- Half a probe's floor; two a year.
- Datum: spin axis, seam at x 0. Tube (420) already carries 516 mm collars.
- Collar below: eight M5, radius 245, every 22.5° from -78.75° to 78.75°.
- Above, M5 pairs: struts, 46 apart, radius 260 at ±15° and ±75°; tank posts, 34 apart, radii 286.5 and 613.5 at ±45°. Single ties: radius 678, ±15° and ±75°. Posts and ties are tapped themselves.
- Rim: panels of 697 inside radius; radial M4, 7.5 above the collar, every 11.25° from -83.5° to 85.25°, except -61° and 29°.
- Thruster gear, M4: x 594/628, y ±47; x 399/580, y ±68; x 518.5, y ±18. Openings: 10 at x 496, 24 at x 448.
- Seam: 18 openings at y ±300, ±400, ±655, M4 at x 18; joining plates' M4 at x 25/60, y ±538/582.
- Feet, three M4 on radius 31: (565, 41°), around a 10 opening; (418, 75°).
- Load: two 13 kg tanks at 15 g. Outer face is toward space, under a glued heat blanket of 0.5.

The deck must spread point loads from tanks and struts to the collar and stay light. Two a year rule out moulds, so each half is milled from 15 mm 6061-T6 plate. A full ring could not pass the collars, hence the split, with 0.1 mm taken off each straight edge.

Pockets 13 mm deep leave a 2 mm skin. Ribs 3 mm thick run in rings at 320, 410, 500 and 595 mm and in spokes every 15 degrees, or every 30 inside the 320 mm ring. The pockets open upward, so the face toward space stays closed and smooth. Pocket corners have an 8 mm radius, which a stout cutter can follow.

Every hole stands in a boss tied to a rib or a rim. Those under struts and tank posts reach the next rib or rim on both sides, because their load is largest. The rim's radial M4 threads are 11 mm deep. M4 threads that open to the outside are countersunk to 4.6 mm, and the outer face's outline is broken by 0.3 mm.

The model, in CadQuery:

```python
"""Lower deck."""

import math
import cadquery as cq

DRUM_R = 700
CLUSTER_AZ, SEAM_AZ = -22.5, -83.5
PANEL_T = 2
PANEL_R = DRUM_R - 1
BOND = 0.1
RIM_SCREW_PITCH, RIM_SCREWS = 11.25, 7
COLLAR_SCREW_R = 245
LOWER_T = 15
DECK_R = PANEL_R - PANEL_T - BOND
DECK_BORE_R, DECK_SKIN, DECK_RIB, DECK_RIM, DECK_CORNER, DECK_GAP = 214, 2, 3, 5, 8, 0.2
DECK_RINGS, SPOKE_PITCH = (320, 410, 500, 595), 15
SPLICE_SCREWS = [(x, y) for x in (-22, 22) for y in (-60, -25, 25, 60)]
LOWER_SPLICE_R = 560
STRUT_AT = [a + b for a in (0, 90, 180, 270) for b in (-15, 15)]
STRUT_FOOT_R = 260
TIE_R = 678
CLEVIS_SCREWS = [(0, -23), (0, 23)]
TANK_AT, TANK_RING_R = (45, 135, 225, 315), 450
TANK_POLE = 151
BOSS_SHOULDER = 5
BOSS_L = 32
TANK_POST_T = 15
TANK_POST_SCREWS = [(0, -17), (0, 17)]
TANK_POST_X = TANK_POLE + BOSS_SHOULDER + TANK_POST_T / 2
TEE_LEG = 22
FUEL_R = TANK_RING_R + TANK_POLE + BOSS_L + TEE_LEG
GAS_FILL_R = 300
FITTING_SCREWS = [(0, -18), (0, 18)]
FITTING_HOLE = 18
FILTER_L = 50
LATCH_SCREWS = [(0, -18), (0, 18)]
POST_BACK = -16
POST_FOOT_SCREWS = [(2 * POST_BACK, y) for _, y in LATCH_SCREWS]
BRACKET_T = 3
BRACKET_X = 574
BRACKET_SCREWS = [(x, y) for x in (594, 628) for y in (-47, 47)]
HOUSING_X = 410
HOUSING_END = 569
HOUSING_SCREWS = [(x, y) for x in (HOUSING_X - 11, HOUSING_END + 11) for y in (-68, 68)]
HARNESS_X = 448
HARNESS_HOLE = 24
VALVE = dict(flange=52, body=28, length=42, inlet=31, seat=12, screw=4, circle=21)
RADIAL_INLET_X = BRACKET_X - BRACKET_T - VALVE["inlet"]
RISER_X = RADIAL_INLET_X - 2 * TEE_LEG
LATCH_L = FUEL_R - RISER_X - 2 * TEE_LEG - FILTER_L
LATCH_X = RISER_X + TEE_LEG + LATCH_L / 2
GROMMET_D = 10
GROUND_PLUG_R = 400
LOWER_TRIM_AT = (75, 418)
FOOT_SCREW_R = 31
LOWER_LGA_AT = 221
LOWER_LGA_R = 565
EDGE_BREAK = 0.3  # on the cut edges that a hand meets
CLEAR = {2.5: 2.9, 3: 3.4, 4: 4.5, 5: 5.5, 6: 6.6}  # clearance holes
PITCH = {2.5: 0.45, 3: 0.5, 4: 0.7, 5: 0.8, 6: 1, 8: 1.25, 10: 1.5, 12: 1, 16: 1}


def polar(r, angle):
    return r * math.cos(math.radians(angle)), r * math.sin(math.radians(angle))


def circle_of(count, r, first=0):
    return [polar(r, first + 360 * k / count) for k in range(count)]


def station(angle=0, r=0):
    """A frame in the deck: x points outward at that angle from the clusters' plane."""
    return cq.Location((*polar(r, angle), 0), (0, 0, 1), angle)


def spots(points):
    return [cq.Location((x, y, 0)) for x, y in points]


def on(frames, places):
    return [frame * place for frame in frames for place in places]


def tapped(d, depth, r, z):
    """A blind thread from radius r inward along x, with the core hole three pitches deeper."""
    core = depth + 3 * PITCH[d]
    thread = cq.Workplane("YZ", origin=(r - depth, 0, z)).circle(d / 2).extrude(depth + 1)
    return thread.union(
        cq.Workplane("YZ", origin=(r - core, 0, z)).circle(round(d - PITCH[d], 1) / 2).extrude(core)
    )


LOWER_CLUSTERS = [station(a) for a in (0, 180)]
COLLAR_SCREWS = circle_of(16, COLLAR_SCREW_R, 11.25)
FOOT_SCREWS = circle_of(3, FOOT_SCREW_R)
RIM_TURNS = [RIM_SCREW_PITCH * (k - (RIM_SCREWS - 1) / 2) for k in range(RIM_SCREWS)]
LOWER_CLEVISES = [station(a, STRUT_FOOT_R) for a in STRUT_AT]
TANKS = [station(a, TANK_RING_R) for a in TANK_AT]
TANK_POST_FEET = on(TANKS, spots([(TANK_POST_X, 0), (-TANK_POST_X, 0)]))
TIES = [station(a, TIE_R) for a in STRUT_AT]
FILL_VALVES = [station(90, FUEL_R), station(270, GAS_FILL_R)]
BATTERY_PLUG = station(90, GROUND_PLUG_R)
LOWER_SPLICES = [station(a, LOWER_SPLICE_R) for a in (90, 270)]
VALVE_POSTS = [station(a, LATCH_X) for a in (0, 180)]
LOWER_LGA = station(LOWER_LGA_AT, LOWER_LGA_R)
LOWER_TRIMS = [station(*LOWER_TRIM_AT) * station(90)]


def deck_holes(*groups):
    """(x, y, d) in one deck half, from groups of frames, points and a diameter. Both halves take all holes."""
    found = set()
    for frames, points, d in groups:
        for place in on(frames, spots(points)):
            x, y, _ = place.toTuple()[0]
            for way in (1, -1):
                if way * x > -0.01:
                    found.add((round(way * x, 3) + 0.0, round(way * y, 3) + 0.0, d))
    return sorted(found)


def deck_pockets(inner, outer, rings, holes, braced):
    """Outlines of the pockets between ring ribs and spokes. Each hole stands in a boss that is tied to the nearest ring, or, if braced, to both."""
    margin, rim, edges = DECK_RIB / 2 + DECK_CORNER, DECK_RIM + DECK_CORNER, (inner, *rings, outer)
    cores = cq.Sketch().circle(outer - rim)
    for r in reversed(rings):
        cores = cores.circle(r + margin, mode="s").circle(r - margin)
    cores = cores.circle(inner + rim, mode="s")
    cores = cores.push([(rim + outer / 2, 0)]).rect(outer, 2 * outer, mode="i")
    for k in range(1, 180 // SPOKE_PITCH):
        start = rings[0] if k % 2 else 0
        spoke = station(k * SPOKE_PITCH - 90, start + outer / 2)
        cores = cores.push([spoke]).rect(outer, 2 * margin, mode="s")
    for x, y, d in holes:
        r, turn = math.hypot(x, y), math.degrees(math.atan2(y, x))
        if (x, y, d) in braced:
            a, b = max(e for e in edges if e < r), min(e for e in edges if e > r)
        else:
            a, b = r, min(edges, key=lambda ring: abs(ring - r))
        boss = station(turn, (a + b) / 2)
        cores = cores.push([boss]).slot(max(abs(a - b), 0.5), d + 2 * (3 + DECK_CORNER), mode="s")
    return [
        wire
        for core in cores.reset().clean().faces().vals()
        if core.Area() > 150
        for wire in core.outerWire().offset2D(DECK_CORNER, "arc")
    ]


DECK_RIM_TURNS = [a for a in (SEAM_AZ - CLUSTER_AZ + 45 + 90 * k + turn for k in (-1, 0, 1) for turn in RIM_TURNS) if abs(a) < 90]


def deck_half(inner, outer, t, rings, holes, braced, edge):
    """Half a deck at x > 0. Its pockets open upward; edge breaks the outline of its closed face."""
    side = DECK_GAP / 2
    y_in, y_out = (math.sqrt(r**2 - side**2) for r in (inner, outer))
    deck = (
        cq.Workplane("XY")
        .moveTo(side, -y_out)
        .threePointArc((outer, 0), (side, y_out))
        .lineTo(side, y_in)
        .threePointArc((inner, 0), (side, -y_in))
        .close()
        .extrude(t)
    )
    for d in sorted({hole[2] for hole in holes}):
        points = [(x, y) for x, y, size in holes if size == d]
        deck = deck.cut(cq.Workplane("XY").pushPoints(points).circle(d / 2).extrude(t))

    outline = deck.faces("<Z").val().outerWire().Edges()
    deck = deck.newObject(outline).chamfer(edge)

    rim_holes = [(*polar(outer - 11, a), 5) for a in DECK_RIM_TURNS]
    pockets = [
        cq.Solid.extrudeLinear(wire, [], cq.Vector(0, 0, t - DECK_SKIN)).moved(cq.Location((0, 0, DECK_SKIN)))
        for wire in deck_pockets(inner, outer, rings, holes + rim_holes, braced)
    ]
    deck = deck.cut(cq.Workplane("XY").newObject(pockets))

    thread = tapped(4, 11, outer, t / 2)
    for a in DECK_RIM_TURNS:
        deck = deck.cut(thread.rotate((0, 0, 0), (0, 0, 1), a))
    return deck


def cluster_holes(clusters):
    return [(clusters, BRACKET_SCREWS + HOUSING_SCREWS, 4), (clusters, [(RISER_X, 0)], 10),
            (clusters, [(HARNESS_X, 0)], HARNESS_HOLE), ([station()], COLLAR_SCREWS, 5)]


LOWER_BRACED = deck_holes((LOWER_CLEVISES, CLEVIS_SCREWS, 5), (TANK_POST_FEET, TANK_POST_SCREWS, CLEAR[5]))
LOWER_HOLES = deck_holes(*cluster_holes(LOWER_CLUSTERS), (TIES, [(0, 0)], CLEAR[5]), (VALVE_POSTS, POST_FOOT_SCREWS, 4),
                         (LOWER_SPLICES, SPLICE_SCREWS, 4), ([LOWER_LGA, *LOWER_TRIMS], FOOT_SCREWS, 4), ([LOWER_LGA], [(0, 0)], GROMMET_D),
                         ([*FILL_VALVES, BATTERY_PLUG], [(0, 0)], FITTING_HOLE), ([*FILL_VALVES, BATTERY_PLUG], FITTING_SCREWS, 4)) + LOWER_BRACED
LOWER_SINK_D = 4 + 2 * EDGE_BREAK


def make_lower_deck(edge=EDGE_BREAK):
    deck = deck_half(DECK_BORE_R, DECK_R, LOWER_T, DECK_RINGS, LOWER_HOLES, LOWER_BRACED, edge)
    # the M4 threads open to the outside and are countersunk
    sink = cq.Solid.makeCone(LOWER_SINK_D / 2, 0, LOWER_SINK_D / 2)
    points = [(x, y) for x, y, d in LOWER_HOLES if d == 4]
    return deck.cut(cq.Workplane("XY").pushPoints(points).eachpoint(lambda loc: sink.moved(loc)))


result = make_lower_deck()
```
